We need the piece that presses the wire against the copper bar in a circuit breaker terminal. It must also keep a wire from being pushed in on the wrong side of it when the terminal is partly closed.

Forward distances are from the bar's front face. The piece travels from 7.6 mm down to 0. A steel frame surrounds it, 9 mm wide inside, its front starting at 8.9 mm. The M5 screw comes through that front and ends in a spigot, 2.6 mm thick and 1.3 mm long. It turns while this piece must not, and has to draw it back when loosened. It pushes with about 2500 N.

The wire, up to 6.6 mm thick, enters along the bar through a mouth that is open up to 8.5 mm, or up to 10.0 mm while the breaker's rail release is pulled forward. On the mouth's side of the screw's axis, the frame ends at 4.0 mm and a case rib starts at 5.2 mm; on the other side a wall stands at 5.1 mm. Ahead, the case leaves room up to 20.3 mm. Volume is 2,000,000 a year.

Pressing the wire and shutting the mouth can be one strip with one bend, so this is an L stamped from 1 mm DC01 steel, then zinc plated.

The pressing face is 8.2 mm wide, which leaves 0.4 mm on each side in the frame; the frame's sides keep it from turning with the screw. It measures 9.9 mm along the wire.

The other leg is a skirt that runs forward between frame and case rib. It ends 11.6 mm ahead of the pressing face. Even with the plate right down on the bar it covers the mouth, which is open only to 10.0 mm even with the rail release pulled forward, so a wire cannot slip in ahead of the plate.

The screw's spigot turns in a 2.8 mm hole. Its end is peened into a 90° countersink, 4 mm wide, in the pressing face, so nothing stands out against the strands. The screw's thread runs right to its shoulder, so only the 4.02 mm core is sure to bear, on a ring of π/4 × (4.02² − 2.8²) = 6.53 mm². That gives 2500 / 6.53 = 383 MPa, and DC01 yields at 280 MPa or less. The shoulder will therefore bed into the plate, and the peened end will come out towards the strands by as much. Tighten samples fully before the tool is made, and peen the end as much deeper as the shoulder sinks in.

The model, in CadQuery:

```python
"""Pressure plate. Its skirt shuts the mouth ahead of it, so that no wire goes in on the wrong side.

X runs forward, Y away from the mouth. The inputs count from the breaker's rail face and lower end,
which puts the bar's front face at X = 16; the solid's origin is the middle of the skirt's front end.
"""

import cadquery as cq

screw_y = 8.7
spigot_d = 2.6
sink_d = 4
bar_x = 15.25
bar_t = 1.5
opening = 7.6
bar_face = bar_x + bar_t / 2
plate_x = bar_face + opening
plate_t = 1
plate_w = 8.2
plate_path = [(35.2, 4.1), (plate_x + plate_t / 2, 4.1), (plate_x + plate_t / 2, 13.5)]
frame_r = 0.5  # inside radius, in thicknesses

# centre line, with its origin at the first point
x0, y0 = plate_path[0]
end_x = plate_path[2][0] - x0
end_y = plate_path[2][1] - y0
r = (frame_r + 0.5) * plate_t
half_t = plate_t / 2

result = (
    cq.Workplane("XY")
    .moveTo(0, -half_t)
    .lineTo(end_x + r, -half_t)
    .tangentArcPoint((end_x - half_t, r), relative=False)
    .lineTo(end_x - half_t, end_y)
    .lineTo(end_x + half_t, end_y)
    .lineTo(end_x + half_t, r)
    .tangentArcPoint((end_x + r, half_t), relative=False)
    .lineTo(0, half_t)
    .close()
    .extrude(plate_w / 2, both=True)
    .faces("<X")
    .workplane(origin=(plate_x - x0, screw_y - y0, 0))
    .cskHole(spigot_d + 0.2, sink_d, 90)
)
```
